Connect a robot's upright column to its sideways rails, through closed covers. Datum, mm: column centreline (x), lower rail (z), front faces of the ball carriages (y, forward positive).

- Ball carriages at z 0 and 116, each with four M4 on a 26 square about x 0.
- Column's back face at y 17.5, M4 screws at x ±18, z 0 and 84.
- Covers between y 10.5 and 13.5, open only in level slots 12 high at z 0 and 84.
- Belt, 6 wide, centred at y −22.5, its back at z 81.7. A toothed plate clamps it from below with M3 screws at x 37 and 47, y −15.5. 2 mm bumpers go on the clamping point's ends.
- 3 mm sensor pin at x −25, z 91.5.
- Cable-chain bracket: M3 at x 37 and 45, z 50.
- 6 mm wire bundle to the column at x 68, z 84.

The beam is at y −28. The head pushes up with 200 N at y 143. 150 a year.

Only two slots lead through the covers, so the piece is a plate behind them with two ribs that reach through. The ribs are 9 mm high, which leaves 1.5 mm above and below, and stand 9.5 mm out to the column.

I mill it in one piece from 6061. Ribs, carriage seats and belt jaw then keep their places without joints.

The plate is 8 mm thick and 152 mm high. The M4 heads sink 4.5 mm into it and stay clear of the covers. The 200 N push makes 200 x 143 / 116 = 247 N of push and pull at the two ball carriages, about 62 N for each of their screws.

It runs from x = −31 to 75. The left side only has to hold the sensor pin; the right side takes the chain bracket, the belt jaw and a 6.5 mm hole for the wires. The jaw is 20 mm long and 6 mm thick, ends 2 mm short of the beam, and gives the bumpers flat ends.

The model, in build123d:

```python
"""X carriage, drawn where it sits in the robot.

x is the brief's. y runs backward here, with the ball carriages' front faces at 123.5; the lower rail is at z 338.
So the brief's y is 123.5 - y, and its z is z - 338."""

from collections import namedtuple
from build123d import *

UP = (0, 0, 1)
RIGHT = (1, 0, 0)
FRONT = (0, -1, 0)
BACK = (0, 1, 0)
BOTH, CUT = (-1, 1), Mode.SUBTRACT
PITCH = {3: 0.5, 4: 0.7, 5: 0.8, 6: 1}  # ISO metric coarse
CLEARANCE = {3: 3.4, 4: 4.5, 5: 5.5, 6: 6.6}
CAP_HEAD = {3: 5.5, 4: 7, 5: 8.5, 6: 10}
TIGHT = 0.02
BELT_IN = 6.11
BELT_OUT = 6.74
BELT_OFF = 5.5
JAW_HALF = 10
Guide = namedtuple("Guide", "width height pitch screw sink top block_w block_l holes")
HEAVY = Guide(15, 15, 60, 4, 5.3, 28, 34, 61.4, 26)
BEAM_Y = (151.5, 163.5)
SLOT_Z = (338, 422)
X_RAIL_Z = (338, 454)
X_BELT_Z = 413
X_JAW = 42
X_VANE = (-25, 429.5)
X_PLATE_Y = (115.5, 123.5)
X_CHAIN_AT = (-124, 133.5, 381)
X_CHAIN_R = 18
X_CHAIN_RUNS = (104, 78)
X_CHAIN_W = 10
COLUMN_X = -71
SPINE_Y = (97, 106)
LANE_X = 68
Screws = namedtuple("Screws", "kind d length places")


def on(point, way=UP, along=None):
    """A place at the point, with its z axis toward way and its x axis toward along."""
    return Location(Plane(point, x_dir=along or (BACK if way[0] else RIGHT), z_dir=way))


def screws(kind, d, length, way, points):
    """A set of screws or dowels: where their heads seat, and the side that they go in from."""
    return Screws(kind, d, length, [on(p, way) for p in points])


def square(a, b, side):
    return [(a + i * side / 2, b + j * side / 2) for i in BOTH for j in BOTH]


def repeated(group, places):
    """The screws of one part, at each of its places."""
    return group._replace(places=[place * p for place in places for p in group.places])


def chain_end_screws(width, side):
    return screws("Sunk screw", 3, 8, (0, -side, 0), [(x, side * (width / 2 + 2.6), -11) for x in (12, 20)])


X_CHAIN_END = Pos(X_CHAIN_AT) * Pos(X_CHAIN_RUNS[1] - COLUMN_X, 0, X_CHAIN_R)
CLAMP_SCREWS = screws("Cap screw", 3, 10, UP, [(s * 5, -7, 6 + BELT_OUT - BELT_IN) for s in BOTH])
X_CLAMP = on((X_JAW, BEAM_Y[0] - BELT_OFF, X_BELT_Z + BELT_IN))
X_BLOCK_SCREWS = screws("Cap screw", 4, 8, FRONT, [(x, X_PLATE_Y[0] + 4.5, z) for rail in X_RAIL_Z for x, z in square(0, rail, HEAVY.holes)])
SPINE_SCREWS = screws("Cap screw", 4, 12, FRONT, [(s * 18, SPINE_Y[0] + 4.5, z) for s in BOTH for z in SLOT_Z])


def block(xs, ys, zs, mode=Mode.ADD, r=0, axis=Axis.Z):
    """A box between limits (one number: that far to both sides), its edges along the axis rounded to r."""
    limits = [sorted(v) if isinstance(v, (tuple, list)) else (-v, v) for v in (xs, ys, zs)]
    box = Solid.make_box(*[b - a for a, b in limits], Plane([a for a, _ in limits], RIGHT, UP))
    add(box.fillet(r, box.edges().filter_by(axis)) if r else box, mode=mode)


def rod(d, zs, places=(Pos(),), mode=Mode.ADD):
    """A cylinder between two heights at each place."""
    with Locations(*places), Locations((0, 0, sum(zs) / 2)):
        Cylinder(d / 2, abs(zs[1] - zs[0]), mode=mode)


def bore(d, zs, places=(Pos(),)):
    rod(d, zs, places, CUT)


def clear_for(*groups, sunk=0):
    """Clearance holes with their countersinks or counterbores, for heads that seat so deep."""
    for g in groups:
        bore(CLEARANCE[g.d], (-g.length, 0), g.places)
        if g.kind == "Sunk screw":
            with Locations(*g.places), Locations((0, 0, sunk)):
                Cone(0, 1.12 * g.d + sunk, 1.12 * g.d + sunk, align=(Align.CENTER, Align.CENTER, Align.MAX), mode=CUT)
        elif sunk:
            bore(CAP_HEAD[g.d] + 0.5, (0, sunk), g.places)


def tap_for(*groups, through=0):
    """Tapped holes: blind, with room under the tip, or through to so far from the head."""
    for g in groups:
        depth = through or (6 if g.kind == "Standoff" else g.length) + 2 * PITCH[g.d]
        bore(g.d, (-depth, 0), g.places)
        if not through:
            bore(g.d - PITCH[g.d], (-depth - 2 * PITCH[g.d], 0), g.places)


with BuildPart() as carriage:
    xs = (-31, 75)
    block(xs, X_PLATE_Y, (X_RAIL_Z[0] - 18, X_RAIL_Z[1] + 18))
    for z in SLOT_Z:
        block(xs, (SPINE_Y[1], X_PLATE_Y[0]), (z - 4.5, z + 4.5))  # ribs through the slots
    block((X_JAW - JAW_HALF, X_JAW + JAW_HALF), (X_PLATE_Y[1], BEAM_Y[0] - 2), (X_BELT_Z + BELT_OUT, X_BELT_Z + BELT_OUT + 6))  # belt jaw
    tap_for(repeated(chain_end_screws(X_CHAIN_W, -1), [X_CHAIN_END]), through=11)
    clear_for(X_BLOCK_SCREWS, sunk=4.5)
    clear_for(repeated(CLAMP_SCREWS, [X_CLAMP]))
    tap_for(SPINE_SCREWS)
    bore(6.5, (SPINE_Y[1], X_PLATE_Y[1]), [on((LANE_X, 0, SLOT_Z[1]), BACK)])
    bore(3 - TIGHT, X_PLATE_Y, [on((X_VANE[0], 0, X_VANE[1]), BACK)])

result = carriage.part
```
